We need 500,000 small rollers a year for the swivelling front caster of a household floor robot. Each turns on a fixed 3 mm stainless pin whose axis is 11 mm above the floor, between fork cheeks 19.4 mm apart at the axis, which close to 19.1 mm under a roof 11.8 mm above it. It carries 10 N, rolls at up to 0.4 m/s over hard floors, carpet and grit, and must let the caster swivel easily without marking the floor.

At 10 N and walking pace or less, unfilled PA6 can run directly on the steel pin, so the roller is a single moulding with no bush. Without glass fibre it is also kinder to the floor.

The axis height fixes the diameter at 22 mm. I make the roller 18.6 mm long, which leaves 0.3 to 0.5 mm to each cheek. Its surface is a barrel, 2 mm lower in radius at the ends: on a hard floor it touches near the middle, so it scrubs little as the caster swivels.

A solid roller would sink and cool slowly. Each end is therefore cored to a 2 mm web in the middle, leaving a hub and a rim.

The bore is 3.1 mm in the middle and opens to 3.4 mm at the ends, because two core pins form it and each needs draft. The roller runs on the narrow middle, under the load.

The part in CadQuery (millimetres):

```python
"""Caster roller. z runs along the pin, which lies level in the robot; z = 0 is the middle of the roller's length."""

import math
import cadquery as cq

BOSS_DRAFT = 1.2
CASTER_WHEEL_R = 11


r, half = CASTER_WHEEL_R, 9.3
roller = (
    cq.Workplane("XZ")
    .moveTo(1.55, 0)
    .lineTo(1.7, -half)
    .lineTo(r - 2, -half)
    .threePointArc((r, 0), (r - 2, half))
    .lineTo(1.7, half)
    .close()
    .revolve(360, (0, 0, 0), (0, 1, 0))
)

narrowing = (half - 1) * math.tan(math.radians(BOSS_DRAFT))
pocket = (
    cq.Workplane("XZ")
    .polyline([(3.4, half), (r - 3.8, half), (r - 3.8 - narrowing, 1), (3.4 + narrowing, 1)])
    .close()
    .revolve(360, (0, 0, 0), (0, 1, 0))
)
roller = roller.cut(pocket).cut(pocket.mirror("XY"))

result = roller
```
